In the base of a table robot, a belt slows the motor by 1.6 on its way to the waist's reducer. The belt is HTD 5M, 9 mm wide, and the motor's pulley has 25 teeth and a flange on each side, which keep the belt in its track. The driven pulley sits on a hollow shaft, 38 mm outside and 29 mm inside, with a seat 9 mm long that ends in a shoulder; two notches at 90° to each other wait for set screws, 4.5 mm from the shoulder. The belt's middle runs 14.5 mm from that shoulder, beyond the shaft's end. A 27 mm cable tube, which turns with the waist, passes through. Reducer and pulley are lowered together through a 66 mm bore. The shaft turns at 3,500 rpm and takes up to 3.4 N m. The need is 1,500 a year.

A ratio of 1.6 on 25 teeth gives 40 teeth, 62.5 mm over their tips, and that passes the 66 mm bore.

The belt runs beyond the shaft's end, so the pulley has two parts: a 52 mm hub, 9 mm long on the shaft, and a toothed rim 11 mm wide in front of it. The rim is bored to 29 mm and leaves 1 mm round the cable tube. It has no flanges, so the belt can slide on from the side.

A key for a 38 mm shaft needs a groove 5 mm deep, and the shaft's wall is only 4.5 mm. Two M4 set screws in the notches drive instead; 3.4 N m at 19 mm radius is 180 N. The hub gives them 7 mm of thread.

6061-T6 is light at this speed and cuts well. The pulley is turned from bar, grooved and tapped.

The part in CadQuery (millimetres):

```python
"""Waist pulley. z = 0 is the rim's free face; the hub's end at z = 20 stands against the shaft's shoulder."""

import math
import cadquery as cq

LEAD_IN = 0.4
PITCH, TEETH = 5, 40
HTD = (0.57, 3, 2.15)  # pitch line over the tips, groove width and depth
RIM_D, HUB_D = 62.52, 52
BORE_D, SEAT_D = 29, 38
WIDTH, LENGTH = 11, 20
SCREW, SCREW_LEVEL = 4, 15.5


def turned_section():
    """A half section (r, z), to be revolved about z."""
    rim, hub, bore, seat = RIM_D / 2, HUB_D / 2, BORE_D / 2, SEAT_D / 2
    outside = [
        (rim - LEAD_IN, 0), (rim, LEAD_IN), (rim, WIDTH - LEAD_IN), (rim - LEAD_IN, WIDTH),
        (hub, WIDTH), (hub, LENGTH - LEAD_IN), (hub - LEAD_IN, LENGTH),
    ]
    inside = [
        (bore + LEAD_IN, 0), (bore, LEAD_IN), (bore, WIDTH - LEAD_IN), (bore + LEAD_IN, WIDTH),
        (seat, WIDTH), (seat, LENGTH - LEAD_IN), (seat + LEAD_IN, LENGTH),
    ]
    return cq.Workplane("XZ").polyline(outside + inside[::-1]).close()


def tip_radius(pitch, teeth):
    return pitch * teeth / math.tau - HTD[0]


def grooves(pitch, teeth):
    """The HTD grooves of a pulley; the first lies on +y, in line with one of the hub's two set screws."""
    _, width, depth = HTD
    return (
        cq.Workplane("XY")
        .polarArray(tip_radius(pitch, teeth) - depth + width / 2 + 1, 90, 360, teeth)
        .slot2D(2 + width, width)
    )


hub = HUB_D / 2
screw_depth = hub - SEAT_D / 2 + 1
screw_x = cq.Workplane("YZ", origin=(hub, 0, SCREW_LEVEL)).circle(SCREW / 2).extrude(-screw_depth)
screw_y = cq.Workplane("XZ", origin=(0, hub, SCREW_LEVEL)).circle(SCREW / 2).extrude(screw_depth)

result = (
    turned_section()
    .revolve(360, (0, 0, 0), (0, 1, 0))
    .cut(grooves(PITCH, TEETH).extrude(WIDTH))
    .cut(screw_x)
    .cut(screw_y)
)
```
